- Surrounds the pin wheel that pulls carrier tape out of a taping machine, and carries the tape's front edge once it has left the wheel.
- Datum: wheel axis at the main plate's front face; x with the tape, z up, depths forward.
- Wheel: rim radius 30.4, pins to radius 32, between 0.2 and 6.2 forward.
- Main plate: ends at x 37; M5 threads at x -20 and 0, z -45.6.
- Tape: underside at z 30.4, front edge 3.45 forward, with 0.2 play.
- Tape keeper: lies on z 31.6. One of its M3 screws comes down at x 25, 9.2 forward, and reaches 5 mm below that level.
- Front tape rail: ends at x -16, its underside at z 14.4.
- The base's top is at z -94.6.
- The tape slides over it under little more than its own weight. Indoors; 60 a year.

The tape needs an edge to lie on right after the wheel, and the turning pins need a wall round them. One 14.2 mm plate of 6061 does both, milled from both sides; the tape presses on it so lightly that I leave it unhardened.

A 65 mm hole surrounds the wheel with 0.5 mm over the pins. It leaves walls of 5.5 mm on the left and 4.5 on the right. On the left the plate stops 0.5 mm under the front rail. On the right it rises as a horn to the keeper.

The horn begins 16 mm past the axis, where 2.1 mm of metal is left between hole and tape; nearer the wheel it would run out to a knife edge. Its ledge is 3.65 mm wide, with a 1.2 mm step that guides the tape's edge.

The keeper's M3 thread is blind and ends above the hole. Both M5 heads are sunk below the front face.

The model, in FreeCAD:

```python
"""Wheel cheek. It shrouds the exit wheel and carries the tape's front edge beyond it.

The brief's datum lies at (258, -5.8, -30.4) here; forward is -y.
"""

import math
import FreeCAD as App
import Part
from FreeCAD import Vector

UP = Vector(0, 0, 1)
FRONT = Vector(0, -1, 0)
BACK = Vector(0, 1, 0)
PITCH = {2: 0.4, 3: 0.5, 4: 0.7, 5: 0.8, 6: 1, 8: 1.25, 10: 1.5, 12: 1.75, 16: 2}  # ISO 261 coarse
CLEARANCE = {2: 2.4, 3: 3.4, 4: 4.5, 5: 5.5, 6: 6.6, 8: 9}  # ISO 273 medium
COUNTERBORE = {2: 4.4, 3: 6.5, 4: 8, 5: 10, 6: 11, 8: 15}
TAPE_W, HOLE_LINE, HOLE_EDGE, POCKET_PITCH = 16, -7.5, 1.75, 12  # EIA-481

TAPER_END, POCKET_HALF, TAPE_PLAY, RAIL_TOP, RAIL_FRONT = 295, 5.8, 0.2, 1.2, -20
TAPE_EDGES = (HOLE_LINE - HOLE_EDGE - TAPE_PLAY, HOLE_LINE - HOLE_EDGE + TAPE_W + TAPE_PLAY)  # track for EIA-481 tape 16
WHEEL_R = 30.4
WHEEL_SPAN = 264
EXIT_X = WHEEL_SPAN - POCKET_PITCH / 2  # the wheel's axis
WHEEL_CHEEK, WHEEL_ROOM, WHEEL_GAP = ((220, TAPER_END), (RAIL_FRONT, -POCKET_HALF), (-108, RAIL_TOP)), 2 * WHEEL_R + 4.2, 16
RAIL_LOW = -16
WHEEL_CHEEK_SCREWS = [Vector(x, RAIL_FRONT + 6, -76) for x in (238, 258)]  # M5x16
EXIT_KEEPER_SCREW = Vector(EXIT_X + 25, -15, RAIL_TOP + 3)  # M3x8


def clear(seat, out, d, length, sink):
    """A clearance hole for a screw, with its counterbore."""
    return [
        Part.makeCylinder(CLEARANCE[d] / 2, length, seat, -out),
        Part.makeCylinder(COUNTERBORE[d] / 2, sink, seat, out),
    ]


def tap(seat, out, d, length):
    """A tapped hole for a screw: blind, with the core drilled deeper."""
    depth = length + math.ceil(3 * PITCH[d]) / 2
    return [
        Part.makeCylinder(d / 2, depth, seat, -out),
        Part.makeCylinder(round(d - PITCH[d], 1) / 2, depth + math.ceil(3 * PITCH[d]), seat, -out),
    ]


(left, right), (front, back), (low, top) = WHEEL_CHEEK
horn = EXIT_X + WHEEL_GAP

corners = [(left, low), (right, low), (right, top), (horn, top), (horn, RAIL_LOW - 0.5), (left, RAIL_LOW - 0.5)]
outline = Part.makePolygon([Vector(x, front, z) for x, z in corners + corners[:1]])
cheek = Part.Face(outline).extrude(BACK * (back - front))
bottom_corners = [
    e for e in cheek.Edges
    if abs(e.CenterOfMass.z - low) < 0.001 and abs(e.Length - (back - front)) < 0.001
]
cheek = cheek.makeFillet(2, bottom_corners)

cuts = [
    Part.makeCylinder(WHEEL_ROOM / 2, -RAIL_FRONT, Vector(EXIT_X, 0, -WHEEL_R), FRONT),
    Part.makeBox(right - left, -TAPE_EDGES[0], top, Vector(left, TAPE_EDGES[0], 0)),
]
for seat in WHEEL_CHEEK_SCREWS:
    cuts += clear(seat, FRONT, 5, 16, 6)
cuts += tap(EXIT_KEEPER_SCREW, UP, 3, 8)
for tool in cuts:
    cheek = cheek.cut(tool)

result = cheek.removeSplitter()
Part.show(result)
```
